This part closes the back of a prosthetic hand, holds its four finger modules down and carries a light display. Datum: centre of the wrist face, Z to the fingertips, Y out of the back.

Requirements:
- Meets the palm on the plane Y 8, from Z 12.5 up to the knuckles, and carries on its outer surface.
- Five M2.5 x 6 screws into threaded inserts at that plane, at (X, Z) = (20.8, 84), (-0.5, 83), (-21.6, 78.5), (36, 38), (-35, 31); the palm offers a 3.2 mm hole at X 35, Z 31.5 and a 3.2 x 3.8 mm slot at X -34.3, Z 24.5 for location.
- Each finger's back lies at Y 11.3 and must be pressed forward with about 48 N through a rubber cushion of 10 x 7 x 3 mm, squeezed by 0.6 mm, near (32, 84), (10, 83), (-12, 80), (-34, 76).
- Hexagonal LED board, 40 mm over corners, 24.4 mm inside, 1 mm thick, centred at Z 53, under a clear 1 mm lens; its wires leave toward the palm at X 0, Z 37.
- Leaves the hand's hollow free for the electronics, from Z 12.5 to 51, and for the thumb's swing motor, which ends at Y 16.6 near X -7, Z 27.
- Removed for service; 150 a year.

The plate follows a curved skin outside and four finger backs inside, so I print it in PA12 powder, show face down; 150 a year would not pay for a mould.

The cushions push back with 4 x 48 = 192 N. Three of the five screws stand between the fingers, near that load; if they took all of it evenly, each would hold 64 N. But the outer cushions lie 11 and 12 mm beyond the outer screws, so these two carry most of it: with the middle one idle, 192 / 2 = 96 N each. On the 8.4 mm² of nylon under a head that is 11.5 MPa, about a quarter of the strength of PA12, so the seats hold. Under every head lie 2.4 mm of nylon. The screw holes are wide, 3.1 mm, because two printed pegs of 3 mm do the locating: one in the hole, one in the slot, which forgives a difference in shrinkage between the two prints.

Shallow pockets hold the cushions. The LED board sits in a groove inside a raised hexagonal bezel, with a ledge on each side of it for the lens, whose face ends level with the bezel. An opening below the groove lets the board's wires through.

CAD program (CadQuery, mm):

```python
"""Back plate."""

import math
import cadquery as cq

GAP = 0.25  # a side, between printed faces that move
SEAT = 0.2  # a side, round what lies in a printed pocket
CAP_SCREWS = {1.6: (3.0, 1.5, 1.8), 2: (3.8, 1.5, 2.2), 2.5: (4.5, 2.0, 2.9)}  # ISO 4762: head, key, clearance hole
COARSE_HOLES = {1.6: 2.0, 2: 2.4, 2.5: 3.1}  # ISO 273 coarse, but medium for M2, where dowels or pegs locate one print on another
SERVO_L = 36.5
SERVO_W = 15.0
ROD_PIN = (-9.0, 2.5)
ROD_OUT = 22.3  # rod pin above the servo's nose, finger straight
KNUCKLE_FRONT = -15.6
KNUCKLE_BACK = 11.3
NECK_W = 14.0
COLLAR_W, COLLAR_BOTTOM, COLLAR_TOP = 18.4, -39.0, -27.0
SERVO_TOP = ROD_PIN[1] - ROD_OUT
CUSHION_W, CUSHION_L, CUSHION_T, CUSHION_SQUEEZE, CUSHION_Z = 10.0, 7.0, 3.0, 0.6, -17.0  # presses a knuckle into its vee with 48 N
FINGERS = {"Index": (31.7, 101.0, 1.7, -3.5, 53, 13.0), "Middle": (10.0, 100.0, -0.6, 1, 52, 11.0),
           "Ring": (-11.5, 97.5, -2.2, 4, 50, 10.2), "Little": (-33.2, 93.5, -2.6, 6, 44.5, 10.0)}
PALM_ROWS = [(0, -24.2, 24.2, -21, 21, 2, 2), (4, -24.2, 24.2, -21, 21, 2, 2), (6.5, -24.8, 24.5, -21, 21, 2, 2), (9, -26.3, 25.8, -21, 21, 2.2, 2.1),
             (11.5, -29.4, 28.3, -20.9, 20.9, 2.6, 2.4), (14.5, -33, 31.5, -20.8, 20.7, 3.1, 2.7), (19.5, -38, 35.5, -20.5, 20.3, 3.9, 3.2),
             (25, -40.8, 38.5, -20.1, 19.8, 4.6, 3.7), (30, -41.9, 40.5, -19.7, 19.4, 5.2, 4.1), (43, -43, 42.5, -18.6, 18.6, 6.5, 4.6),
             (62, -44.1, 43.5, -18, 18, 8.5, 5), (75, -44.5, 43.6, -18, 17.2, 9, 5.8), (104, -44.5, 43.1, -18, 14.6, 9, 8)]
WALL = 2.4
SPLIT_Y, SPLIT_Z = 8.0, 12.5  # seam of the back plate
ROOM_BOTTOM, ROOM_TOP = SPLIT_Z, 51.0
CROWN = [(-47, 88.8), (-21, 93), (0, 96.5), (21, 97.6), (46, 95.4)]  # upper edge at y = 0
CROWN_SLOPE = 0.21  # it rises toward the back
SCALLOP_Z, SCALLOP_W = -9.5, 19.6
BACK_SCREWS = [(20.8, 84), (-0.5, 83), (-21.6, 78.5), (36, 38), (-35, 31)]  # x, z
BACK_SCREW_SEAT = SPLIT_Y + 2.4
BACK_PEGS, PEG_D, PEG_L = [(35, 31.5), (-34.3, 24.5)], 3.0, 3.0  # locate the back plate
RING_Z, RING_Y = 53.0, 18.0
RING_OUT_R = 20.0
RING_IN_R = 12.2
BEZEL_FOOT, BEZEL_TOP = (33.5, 15.8), (23.0, 21.3)  # radius, y
LENS_T, LENS_LAP = 1.0, 1.4  # clear cover, bonded all round on a ledge at each side of the ring
RING_WIRE_Z = -16.0
SWING_AXIS = (20.5, -11.5)
BEVEL_Z = 27.0  # height of the swing motor's shaft
MOTOR_W = 12
MOTOR_H = 10
GEARBOX_L = 18
MOTOR_CAN_L = 15
MOTOR_X = -2.0


def even(rows, count):
    """Rows at even steps, on curves that pass through the given ones and never overshoot them."""
    steps = [math.hypot(b[0] - a[0], max(abs(v - u) for u, v in zip(a[1:5], b[1:5]))) for a, b in zip(rows, rows[1:])]
    rates = [[(v - u) / h for u, v in zip(a, b)] for a, b, h in zip(rows, rows[1:], steps)]
    slopes = [rates[0], *([2 * p * q / (p + q) if p * q > 0 else 0 for p, q in zip(a, b)] for a, b in zip(rates, rates[1:])), rates[-1]]
    out = [rows[0]]
    for i in range(1, count - 1):
        s, k = i * sum(steps) / (count - 1), 0
        while k < len(steps) - 1 and s > steps[k]:
            s, k = s - steps[k], k + 1
        t, h = s / steps[k], steps[k]
        out.append([(1 + 2 * t) * (1 - t) ** 2 * a + t * (1 - t) ** 2 * h * p + t * t * (3 - 2 * t) * b + t * t * (t - 1) * h * q
                    for a, b, p, q in zip(rows[k], rows[k + 1], slopes[k], slopes[k + 1])])
    return out + [rows[-1]]


def oval(z, x0, x1, y0, y1, front, back, count=32):
    """A section between an ellipse and a rectangle."""
    points = []
    for k in range(count):
        c, s = -math.cos(2 * math.pi * k / count), -math.sin(2 * math.pi * k / count)
        n = front if s < 0 else back
        r = (abs(c) ** n + abs(s) ** n) ** (-1 / n)
        points.append(cq.Vector((x0 + x1 + (x1 - x0) * r * c) / 2, (y0 + y1 + (y1 - y0) * r * s) / 2, z))
    return cq.Wire.assembleEdges([cq.Edge.makeSpline(points, periodic=True, parameters=list(range(count + 1)))])


def skin(rows, count):
    return cq.Workplane(obj=cq.Solid.makeLoft([oval(*row) for row in even(rows, count)]))


def block(x, y, z):
    """A box between pairs of limits."""
    return cq.Workplane("XY", origin=(sum(x) / 2, sum(y) / 2, sum(z) / 2)).box(abs(x[1] - x[0]), abs(y[1] - y[0]), abs(z[1] - z[0]))


def centred(width, middle=0.0):
    return middle - width / 2, middle + width / 2


def finger_place(name):
    x, z, fan, turn, *_ = FINGERS[name]
    return cq.Location((x, 0, z), (0, 1, 0), fan) * cq.Location((0, 0, 0), (0, 0, 1), turn)


def palm_rows(offset):
    """The palm's sections, moved out square to its flanks."""
    rows = []
    for a, row, b in zip(PALM_ROWS[:1] + PALM_ROWS, PALM_ROWS, PALM_ROWS[1:] + PALM_ROWS[-1:]):
        rows.append((row[0], *(row[i] + (-1) ** i * offset * math.hypot(1, (b[i] - a[i]) / (b[0] - a[0])) for i in (1, 2, 3, 4)), *row[5:]))
    return rows


def above_crown(y):
    """What lies above the palm's upper edge, from that depth to the back."""
    edge = (
        cq.Workplane("XZ", origin=(0, y, y * CROWN_SLOPE))
        .spline(CROWN)
        .lineTo(CROWN[-1][0], 120)
        .lineTo(CROWN[0][0], 120)
        .close()
        .val()
    )
    return cq.Solid.extrudeLinear(cq.Face.makeFromWires(edge), cq.Vector(0, 52, 52 * CROWN_SLOPE))


def hand_body():
    """Palm and back plate as one solid, under the arched upper edge."""
    return skin(PALM_ROWS, 36).cut(above_crown(-25)).faces(">Z").edges().fillet(0.8)


def cradle(back):
    """The room for one finger module, from its front to the given back. The two front slopes, on which the knuckle bears, lie in the palm, outside this plate."""
    floor = KNUCKLE_FRONT - SEAT
    room = cq.Workplane("XY")
    for width, z0, z1 in ((NECK_W, COLLAR_TOP, SCALLOP_Z + 1), (COLLAR_W, COLLAR_BOTTOM - SEAT / 2, COLLAR_TOP + SEAT / 2),
                          (SCALLOP_W - 2 * SEAT, SCALLOP_Z, 12), (SERVO_W + 0.2, SERVO_TOP - SERVO_L - GAP, COLLAR_BOTTOM)):
        part = block(centred(width + 2 * SEAT), (floor, back), (z0, z1))
        room = room.add(part.edges("|Z and >Y").fillet(3 if z0 == SCALLOP_Z else 1.5))
    return room.combine()


def hexagon(r, y, corner):
    """A hexagon with rounded corners, round the ring's axis."""
    wire = cq.Workplane("XZ", origin=(0, y, RING_Z)).polygon(6, 2 * r).val()
    return wire.fillet2D(corner, wire.Vertices())


plate = hand_body().intersect(block((-50, 50), (SPLIT_Y, 30), (SPLIT_Z + SEAT, 120)))
plate = plate.union(cq.Workplane(obj=cq.Solid.makeLoft([hexagon(r, y, 2) for r, y in (BEZEL_FOOT, BEZEL_TOP)])))
for y, more in ((RING_Y, GAP), (BEZEL_TOP[1] - LENS_T, LENS_LAP + SEAT)):  # groove for the ring, ledges for its lens
    plate = plate.cut(
        cq.Workplane("XZ", origin=(0, y, RING_Z))
        .polygon(6, 2 * (RING_OUT_R + more))
        .polygon(6, 2 * (RING_IN_R - more))
        .extrude(-5)
    )
# dish in the middle boss
dish = cq.Solid.makeLoft([hexagon(r, y, r / 4) for r, y in ((5.5, BEZEL_TOP[1] - 1.6), (9.6, BEZEL_TOP[1] + 0.1))])
plate = plate.cut(cq.Workplane(obj=dish))

room = skin(palm_rows(-WALL)[4:11], 14).intersect(block((-50, 50), (-30, 30), (ROOM_BOTTOM, ROOM_TOP)))
for px, pz in BACK_SCREWS[3:]:  # leaves a block on each flank for a back screw and a peg
    room = room.cut(block((px - math.copysign(3.6, px), 2 * px), (0, 25), (pz - 9.5, pz + 3.6)))
plate = plate.cut(room)

# the end of the swing motor
plate = plate.cut(block((MOTOR_X - MOTOR_H, MOTOR_X),
                        (SWING_AXIS[1], SWING_AXIS[1] - MOTOR_W / 2 + GEARBOX_L + MOTOR_CAN_L + 1.6),
                        centred(MOTOR_W - 2, BEVEL_Z)))
for px, pz in BACK_PEGS:
    peg = cq.Workplane("XZ", origin=(px, SPLIT_Y, pz)).circle(PEG_D / 2).extrude(PEG_L)
    plate = plate.union(peg.faces("<Y").edges().chamfer(0.5))
plate = plate.cut(block(centred(12), (10, RING_Y), (RING_Z + RING_WIRE_Z - 2, RING_Z + RING_WIRE_Z + 3)))  # the ring's wires

finger_room = cradle(KNUCKLE_BACK + GAP)
cushion_y = KNUCKLE_BACK - CUSHION_SQUEEZE
cushion = block(centred(CUSHION_W + 1.2), (cushion_y, cushion_y + CUSHION_T), centred(CUSHION_L + 1.2, CUSHION_Z))
for name in FINGERS:
    for tool in (finger_room, cushion):
        plate = plate.cut(cq.Workplane(obj=tool.val().moved(finger_place(name))))

# counterbores and clearance holes for the cap screws
screw_d = 2.5
head, hole = CAP_SCREWS[screw_d][0], COARSE_HOLES[screw_d]
seats = cq.Workplane("XZ", origin=(0, BACK_SCREW_SEAT, 0)).pushPoints(BACK_SCREWS)
plate = plate.cut(seats.circle(head / 2 + max(SEAT, (hole - screw_d) / 2)).extrude(-12))
seats = cq.Workplane("XZ", origin=(0, BACK_SCREW_SEAT, 0)).pushPoints(BACK_SCREWS)
plate = plate.cut(seats.circle(hole / 2).extrude(8))

result = plate
```
